This part closes the outer face of a robotic mower's front wheel, keeps grass off the wheel nut and gives the wheel its five-spoke look. The rim's bore has a lip of 189.2 mm diameter, 6 mm in from its outer edge, and just behind it a groove of 190.4 mm; the nut and shaft end 22.5 mm in from that edge, within 14 mm of the axis. For service the cover is pushed off from behind with a screwdriver, through five 8 mm holes at 80 mm radius; it lives in sun, rain and wet clippings, and 60,000 are needed a year.

Sun and rain point to ASA, which keeps its colour without paint. It is injection moulded with 2 mm walls.

The cover holds by a snap bead, so no screw shows and none can rust. The bead is 190.2 mm across and must pass the 189.2 mm lip. That squeezes it by 0.5 mm on the radius, a strain of about 0.5%, which ASA takes each time the cover comes off. Behind the lip it has less than 0.1 mm of play on the radius. Along the axis the lip stops it after 0.6 mm outward. Inward, the bore alone would let it slide about 5 mm deeper before its slight taper grips the bead, so I ask the rim's designer for a stop: the rim's ten ribs, which end 30 mm inside its edge, are to rise along the bore to 17.2 mm inside the edge, 3.5 mm wide from the bore. The end of the cover's skirt, at 17 mm, then lands on them after 0.2 mm, which leaves 0.8 mm of play along the axis in all.

Five deep pockets leave five spokes between them. Their floors lie 12 mm inside the rim's edge, and the hollow back follows them, so the wall stays even and no thick spoke sinks. The domed middle clears the nut.

The mould parts on the bead. The gate sits on a flat there, 0.6 mm deep and about 21 mm wide, so its scar can't touch the rim.

The part in build123d (millimetres):

```python
"""Wheel cover. z runs outward along the wheel's axis from the wheel's inner side; the rim's outer edge is at z = 54."""

import math
from build123d import *

RIM_R = 97.5
WHEEL_W = 54
SPOKES = 5
CREASE = 30  # where walls of a stiff plastic turn by more than this, the inside corner has a radius of half the wall
CUT = Mode.SUBTRACT


def tan(degrees):
    return math.tan(math.radians(degrees))


def on_level(edges, z):
    return [edge for edge in edges if all(abs((edge @ t).Z - z) < 1e-4 for t in (0, 0.5, 1))]


def creases(shape, hollow):
    """The sharp edges of a solid: its inside corners if hollow, else its outside ones."""
    sides = {}
    for face in shape.faces():
        for edge in face.edges():
            sides.setdefault(edge, []).append((edge, face.normal_at(edge @ 0.5)))
    return [a[0] for a, *others in sides.values() for b in others if a[1].cross(b[1]).dot(a[0] % 0.5) * (-1 if hollow else 1) > math.sin(math.radians(CREASE))]


def rounded(shape, radius, edges):
    return shape.solid().fillet(radius, edges)


def curve(points, steps=None):
    return Edge.make_spline([Vector(p) for p in points], parameters=steps or list(range(len(points))))


def closed(*runs):
    """A wire from runs of points: two make a line, more a spline; lines close the gaps."""
    edges = []
    for run, following in zip(runs, (*runs[1:], runs[0])):
        if len(run) > 1:
            edges.append(curve(run) if len(run) > 2 else Edge.make_line(*run))
        if (Vector(run[-1]) - Vector(following[0])).length > 1e-6:
            edges.append(Edge.make_line(run[-1], following[0]))
    return Wire(edges)


def plan(points, z=0, grow=0):
    """The sketch of an outline with rounded corners at height z, grown all round."""
    if sum(a[0] * b[1] - b[0] * a[1] for a, b in zip(points, [*points[1:], points[0]])) < 0:
        points = points[::-1]
    corners = []
    for k, p in enumerate(points):
        before, here, after = (Vector(q[0], q[1], z) for q in (points[k - 1], p, points[(k + 1) % len(points)]))
        u, v = (here - before).normalized(), (after - here).normalized()
        turn = math.atan2(u.cross(v).Z, u.dot(v))
        out = (Vector(u.Y, -u.X) + Vector(v.Y, -v.X)).normalized()
        here += out * (grow / math.cos(turn / 2))
        if len(p) > 2 and p[2]:
            r = max(p[2] + math.copysign(1, turn) * grow, 0.3)
            back_off = r * abs(math.tan(turn / 2))
            corners.append((here - u * back_off, here - out * math.copysign(r / math.cos(turn / 2) - r, turn), here + v * back_off))
        else:
            corners.append((here,))
    edges = []
    for corner, following in zip(corners, [*corners[1:], corners[0]]):
        if len(corner) > 1:
            edges.append(Edge.make_three_point_arc(*corner))
        edges.append(Edge.make_line(corner[-1], following[0]))
    return Face(Wire(edges))


def slab(points, root, tip, draft=1.0, grow=0):
    """An outline at height root, drawn to height tip and narrowing by its draft."""
    ends = [plan(points, root, grow), plan(points, tip, grow - abs(tip - root) * tan(draft))]
    return Solid.make_loft([f.outer_wire() for f in ends], ruled=True) if draft else Solid.extrude(ends[0], (0, 0, tip - root))


def profile(points):
    """The sketch of a half section (r, z), to revolve about z."""
    return Face(Wire.make_polygon([(r, 0, z) for r, z in points]))


def turned(points, at=(0, 0)):
    return Solid.revolve(profile(points), 360, Axis.Z).moved(Location((at[0], at[1], 0)))


def side_view(points, y0=-300, y1=300):
    """An outline (x, z) drawn along y."""
    return Solid.extrude(Face(Wire.make_polygon([(x, y0, z) for x, z in points])), (0, y1 - y0, 0))


def round_about(solids, count):
    return [s.rotate(Axis.Z, 360 * k / count) for k in range(count) for s in solids]


r, w, t = RIM_R - 3.1, WHEEL_W, 2
mouth, floor = [(21.5, -8, 3), (77, -30, 5), (86, -2, 40), (80, 28, 5), (21.5, 10, 3)], [(26, -5, 2), (75, -23, 3), (80, -3, 20), (78, 10, 3), (26, 2, 2)]
hub = lambda depth: [(24 - depth, w - 3.5 - depth), (20.5 - depth, w + 1 - depth), (19 - depth / 2, w + 2 - depth), (14, w + 2 - depth), (13, w + 0.5 - depth), (0, w + 1 - depth)]
brim, bead, flat = w - 0.5 - t, w - 11, r + 0.1

def pocket(grow):
    form = Solid.make_loft([plan(mouth, w + 2.5, grow).outer_wire(), plan(floor, w - 12 - grow, grow * 0.8).outer_wire()], ruled=True)
    return rounded(form, t / 2 + grow, on_level(form.edges(), w - 12 - grow))

section = closed([(0, 0, w - 18), (r - 1.6, 0, w - 18)], [(r - 0.2 - t, 0, brim), (54, 0, w - 3.4), (16, 0, w - 6)], [(0, 0, w - 6)])
room = Solid.revolve(Face(section), 360, Axis.Z).rotate(Axis.Z, 180 / SPOKES).cut(*round_about([pocket(t)], SPOKES))
with BuildPart() as cover:
    revolve(profile([(0, w - 17), (r - 0.2, w - 17), (r + 0.7, bead), (r + 0.7, w - 7.6), (r, w - 6.2), (r - 0.2, w - 0.5), (60, w - 1), *hub(0)]), Axis.Z)
    add(rounded(room, t / 2, [edge for edge in creases(room, False) if edge.center().Z > w - 10]), mode=CUT)
    add(turned([(0, w - 18), (22.5, w - 18), *hub(t)]), mode=CUT)
    add(round_about([pocket(0) - slab([(20, -2.4), (85, -12), (85, -8.6), (20, 0.6)], w - 13, w - 8.5, 6)], SPOKES), mode=CUT)
    add(side_view([(flat - 0.1, bead - 7), (flat, bead), (flat - 0.08, bead + 6), (r + 2, bead + 6), (r + 2, bead - 7)]), mode=CUT)  # a flat in the bead keeps the gate's scar off the rim

result = cover.part
```
